Front cover of a robotic lawn mower, seen from all sides and out in sun and rain. 30,000 a year. Datum: x rearward from the wheel axle, y from the middle, z up from the lawn.

- Fixes to four lid bosses with 3.1 mm holes, tops at z 180, at x −62 and 24, y ±85.
- Clears the lid's shoulder at z 176 and the platform on it: top at z 202, x −50 to 70, y ±60.
- Ends ahead of the lid's console, whose front stands at x 52, y ±76, up to about z 215.
- Side shells stand beside it from about y ±78 outward and cover the bosses.
- Lets in a dock tongue 34 × 20 mm, centred at z 116, up to 16 mm off to either side.
- Clears a bumper whose top edge is at z 93 within y ±58.
- Surrounds a stop button, x −23 to 37, y ±41. Holds down its 4.4 mm trunnions (x −40, z 207.5) and its side tabs (x 22, top at z 214.5), both reaching y ±50, against a 5.4 N spring.
- Carries a brand plate, 74 × 25 × 1.5 mm, facing forward.

This is a large, visible skin with little load, so I mould it in ASA, which keeps its colour and toughness in sunlight. The wall is 3 mm, but 2.3 mm in the panel round the docking port, which lies back 0.7 mm.

The docking port is 98 × 31 mm. That passes the tongue at its full side error and leaves at least 4 mm above and below. It faces forward, across the mould's opening direction, so it costs one slide.

Four tabs, 2.5 mm thick, reach out over the lid's bosses at z 180. The side shells hide their screws.

Ribs under the top sit 0.55 mm above the button's trunnions and exactly at the height of its tabs. Fitting the hood therefore traps the button and sets its rest position without another piece. The opening leaves about 2.8 mm round the button.

The chin ends at z 94.5, 1.5 mm above the bumper. The brand plate lies sunk in a raised frame on the front slope, which protects its edges.

CAD program (CadQuery, mm):

```python
"""Hood."""

import math
import cadquery as cq

DRAFT = 1.0
CORNER_R = 1.5
WALL = 2.5  # the screw tabs, and the stop button's side tabs
SHELL = 3.0  # the hood's wall
CLEAR_D = 4.5
PLATFORM_Z = 202
STOP_HALF, STOP_Z = [(-23, 41, 12), (37, 41, 10)], 207.5
PIVOT_X = -40
PIVOT_D = 5
PIVOT_Y = 48
STOP_TAB_X = 22
STOP_HEEL_Z = 212
HOOD_HALF = [(-157.5, 30, 150), (-152.5, 86.5, 8), (-121, 78.2, 80), (53, 78.2, 16)]
HOOD_NET = {
    0: [(-170, 120), (-158, 153), (-151, 173), (-143, 187), (-114, 206), (-85, 212), (-20, 217), (62, 221)],
    41: [(-169, 120), (-157, 153), (-150, 173), (-143, 187), (-114, 206), (-85, 212), (-20, 217), (62, 221)],
    47: [(-169, 120), (-157, 153), (-150, 173), (-143, 186), (-114, 205), (-85, 211), (-20, 217), (62, 221)],
    52: [(-168, 120), (-156, 153), (-148, 172), (-139, 183), (-112, 202), (-85, 210), (-20, 216), (62, 220)],
    88: [(-165, 120), (-153, 152), (-145, 170), (-136, 181), (-110, 199), (-84, 207), (-20, 214), (62, 218)],
}
HOOD_BEVEL = {
    56: [(-181, 120), (-170, 158), (-161, 179), (-149, 193), (-118, 213), (-87, 221), (-20, 228), (62, 232)],
    72: [(-166, 120), (-154, 152), (-145, 170), (-136, 180), (-110, 198), (-84, 206), (-20, 213), (62, 217)],
    90: [(-149, 116), (-137, 145), (-128, 158), (-121, 166), (-101, 181), (-80, 189), (-20, 196), (62, 200)],
}
HOOD_TAIL = [(-200, 60, 0), (-200, 240, 0), (22, 240, 0), (70, 198, 0), (70, 60, 0)]
HOOD_FOOT_Z, CHIN_Z, CHIN_X, PORT_Y, PORT_Z0, PORT_Z1 = 180, 94.5, -164, 49, 99, 130
BROW_HALF, BROW_STEP = [(73, CHIN_Z + 2, 0), (73, 139, 2), (60, PORT_Z1 + 1.5, 10)], 0.7
HOOD_SCREWS_HALF = [(-62, 85), (24, 85)]
BADGE_AT = (-128.2, 0, 191.4)
BADGE_TILT = 35
BADGE_L = 74
BADGE_W = 25
PLINTH_L, PLINTH_W, PLINTH_H, PLINTH_SLOPE = 93, 39, 3.4, 42
NOTCH_Y = 58

XY, XZ, YZ = cq.Plane.named("XY"), cq.Plane.named("XZ"), cq.Plane.named("YZ")


def lean(height, draft=DRAFT):
    return abs(height) * math.tan(math.radians(draft))


def both(half):
    """Points of the right side, and their mirror images."""
    return [*half, *((p[0], -p[1], *p[2:]) for p in reversed(half) if p[1])]


def spread(half):
    """An end profile (y, z) from its right half."""
    return [*half, *((-y, z, r) for y, z, r in reversed(half))]


def oblong(x0, x1, y0, y1, r=0):
    return [(x0, y0, r), (x1, y0, r), (x1, y1, r), (x0, y1, r)]


def centred(w, h, r=0):
    return oblong(-w / 2, w / 2, -h / 2, h / 2, r)


def outline(corners, z=0.0, inset=0.0):
    """A closed outline with rounded corners at height z, set in by inset."""
    points = [cq.Vector(x, y, z) for x, y, _ in corners]
    hand = math.copysign(1, sum(a.cross(b).z for a, b in zip(points, points[1:] + points[:1])))
    ends, edges = [], []
    for k, point in enumerate(points):
        before = (point - points[k - 1]).normalized()
        after = (points[(k + 1) % len(points)] - point).normalized()
        bend = math.atan2(before.cross(after).z, before.dot(after))
        corner = point + cq.Vector(0, 0, hand).cross(before + after) * (inset / (1 + before.dot(after)))
        radius = corners[k][2] and max(corners[k][2] - inset * math.copysign(1, bend * hand), 0.6)
        reach = radius * math.tan(abs(bend) / 2)
        ends.append((corner - before * reach, before, corner + after * reach, radius))
    for k, (start, way, end, radius) in enumerate(ends):
        edges.append(cq.Edge.makeLine(ends[k - 1][2], start))
        if radius:
            edges.append(cq.Edge.makeTangentArc(start, way, end))
    return cq.Wire.assembleEdges(edges)


def stacked(corners, levels, plane=XY):
    """One outline lofted through levels (z, inset)."""
    solid = cq.Solid.makeLoft([outline(corners, z, inset) for z, inset in levels], True)
    return cq.Workplane(obj=solid.moved(cq.Location(plane)))


def tapered(corners, z0, z1, inset=0.0, draft=DRAFT, plane=XY):
    """An outline at z0, drawn to z1 with draft."""
    return stacked(corners, [(z0, inset), (z1, inset + math.copysign(lean(z1 - z0, draft), draft))], plane)


def slab(corners, z0, z1, inset=0.0, plane=XY):
    face = cq.Face.makeFromWires(outline(corners, z0, inset))
    solid = cq.Solid.extrudeLinear(face, cq.Vector(0, 0, z1 - z0))
    return cq.Workplane(obj=solid.moved(cq.Location(plane)))


def across(profile, inset=0.0, half=220):
    """A side profile (x, z) drawn across the mower."""
    return slab(profile, -half, half, inset, XZ)


def along(profile, x0, x1, inset=0.0):
    """An end profile (y, z) drawn from x0 to x1."""
    return slab(profile, x0, x1, inset, YZ)


def rib(a, b, root, tip, thick=1.6, draft=0.6):
    """A rib from a to b in plan, thick at its tip."""
    a, b = cq.Vector(*a), cq.Vector(*b)
    side = cq.Vector(0, 0, thick / 2).cross((b - a).normalized())
    return tapered([(p.x, p.y, 0) for p in (a - side, b - side, b + side, a + side)], tip, root, draft=-draft)


def blended(points):
    """The points of a polygon with its corners cut twice over: a fair curve that never overshoots."""
    for _ in range(2):
        cuts = [p for a, b in zip(points, points[1:]) for p in (a * 0.75 + b * 0.25, a * 0.25 + b * 0.75)]
        points = [points[0], *cuts[1:-1], points[-1]]
    return points


def sculpted(net, inset=0.0):
    """All that lies under the surface that a net spans, sunk by inset."""
    rows = [blended([cq.Vector(x, y, z) for x, z in row]) for y, row in sorted(net.items())]
    grid = [blended(list(column)) for column in zip(*rows)]

    def sunk(i, j):
        lengthwise = grid[min(i + 1, len(grid) - 1)][j] - grid[max(i - 1, 0)][j]
        crosswise = grid[i][min(j + 1, len(grid[i]) - 1)] - grid[i][max(j - 1, 0)]
        return grid[i][j] - lengthwise.cross(crosswise).normalized() * inset

    points = [[sunk(i, j) for j in range(len(grid[i]))] for i in range(len(grid))]
    surface = cq.Face.makeSplineApprox(points, tol=0.1, minDeg=3, maxDeg=3)
    return cq.Workplane(obj=cq.Solid.extrudeLinear(surface, cq.Vector(0, 0, -260)))


def crease(part, edge):
    """The angle in degrees at which two faces of the part meet at an edge."""
    middle = edge.positionAt(0.5)
    normals = [face.normalAt(middle) for face in edge.ancestors(part, "Face").Faces()]
    return math.degrees(normals[0].getAngle(normals[-1]))


HOOD_SCREWS = both(HOOD_SCREWS_HALF)
BADGE_PLANE = cq.Plane(
    origin=BADGE_AT,
    xDir=(math.cos(math.radians(BADGE_TILT)), 0, math.sin(math.radians(BADGE_TILT))),
    normal=(-math.sin(math.radians(BADGE_TILT)), 0, math.cos(math.radians(BADGE_TILT))),
)


def hood_body(inset):
    net = {side * y: row for y, row in HOOD_NET.items() for side in (-1, 1)}
    bevel = slab(oblong(-160, 56, 62, 88), 125, 238).cut(sculpted(HOOD_BEVEL, inset))
    body = (
        tapered(both(HOOD_HALF), 80, 235, inset)
        .intersect(across(HOOD_TAIL, inset))
        .intersect(sculpted(net, inset))
        .cut(bevel)
        .cut(bevel.mirror("XZ"))
    )
    if inset == SHELL:
        part = body.val()
        body = (
            body.edges()
            .filter(lambda e: min(v.Z for v in e.Vertices()) > CHIN_Z and crease(part, e) > 25)
            .fillet(CORNER_R)
        )
    # The badge lies sunk in a raised frame
    plinth = centred(PLINTH_W, PLINTH_L, 6)
    recess = oblong(-BADGE_W / 2 - 2, BADGE_W / 2 + 2, -BADGE_L / 2 - 4, BADGE_L / 2 + 4, 3)
    scoop = both([(STOP_HALF[0][0] - 2, STOP_HALF[0][1] - 2, 4), (0, STOP_HALF[0][1] - 6, 2)])
    return (
        body.union(tapered(plinth, PLINTH_H - inset, -5 - inset, inset * 0.45, -PLINTH_SLOPE, BADGE_PLANE))
        .cut(tapered(recess, -inset, 8, -inset * 0.45, -PLINTH_SLOPE, BADGE_PLANE))
        .cut(
            stacked(scoop, [(213.5 - inset, -inset * 0.3), (221, -9 - inset * 1.7)])
            .intersect(along(oblong(-47, 47, 200, 230), -60, -4))
        )
    )


def hood_underside():
    """What is trimmed off the hood's lower edges: over the bumper's notch, the lid's shoulder and its platform."""
    side = [(-190, 60, 0), (-190, CHIN_Z, 0), (-146, CHIN_Z, 0), (-136, 150, 20), (-100, HOOD_FOOT_Z, 20), (90, HOOD_FOOT_Z, 0), (90, 60, 0)]
    chin = [(NOTCH_Y - 2, 60, 0), (NOTCH_Y - 2, CHIN_Z - 1, 0), (NOTCH_Y + 32, CHIN_Z + 22, 0), (NOTCH_Y + 32, 60, 0)]
    platform = [(-70, 160, 0), (-63, PLATFORM_Z + 1, 0), (63, PLATFORM_Z + 1, 0), (70, 160, 0)]
    notch = along(chin, -190, -120)
    return [across(side), notch, notch.mirror("XZ"), along(platform, 0, 90)]


def hood_port():
    """The opening through which the dock's tongue reaches the charging contacts."""
    return tapered(spread([(PORT_Y, PORT_Z0, 9), (PORT_Y, PORT_Z1, 2)]), -140, -170, 0, -DRAFT, YZ)


# The panel round the docking port lies back under a brow
hood = hood_body(0).cut(
    along(spread(BROW_HALF), -170, -145).cut(tapered(both(HOOD_HALF), 80, 235, BROW_STEP))
)

# Chin: a lip round the lower half of the docking port
lip = spread([(80, CHIN_Z - 4, 0), (76, CHIN_Z + 16.5, 0), (NOTCH_Y - 2, CHIN_Z + 3, 5)])
hood = hood.union(
    tapered(lip, -140, CHIN_X, -0.3, plane=YZ).intersect(tapered(both(HOOD_HALF), 80, 125, -8))
)

hood = hood.cut(hood_body(SHELL))
for trim in hood_underside():
    hood = hood.cut(trim)
hood = hood.cut(hood_port()).cut(slab(both(STOP_HALF), 200, 230, -2.5))

# Screw tabs under the side shells, and ribs that trap the stop button
for x, y in HOOD_SCREWS_HALF:
    tab = slab(oblong(x - 8, x + 8, 75, y + 6.5, 1), HOOD_FOOT_Z, HOOD_FOOT_Z + WALL)
    hood = hood.union(tab).union(tab.mirror("XZ"))
mid_wall = hood_body(SHELL / 2)
for x, z in ((PIVOT_X, STOP_Z + PIVOT_D / 2 + 0.25), (STOP_TAB_X, STOP_HEEL_Z + WALL)):
    trap = rib((x - 5, PIVOT_Y - 1), (x + 5, PIVOT_Y - 1), 230, z, 2).intersect(mid_wall)
    hood = hood.union(trap).union(trap.mirror("XZ"))
hood = hood.cut(
    cq.Workplane("XY", origin=(0, 0, HOOD_FOOT_Z)).pushPoints(HOOD_SCREWS).circle(CLEAR_D / 2).extrude(WALL)
)

result = hood
```
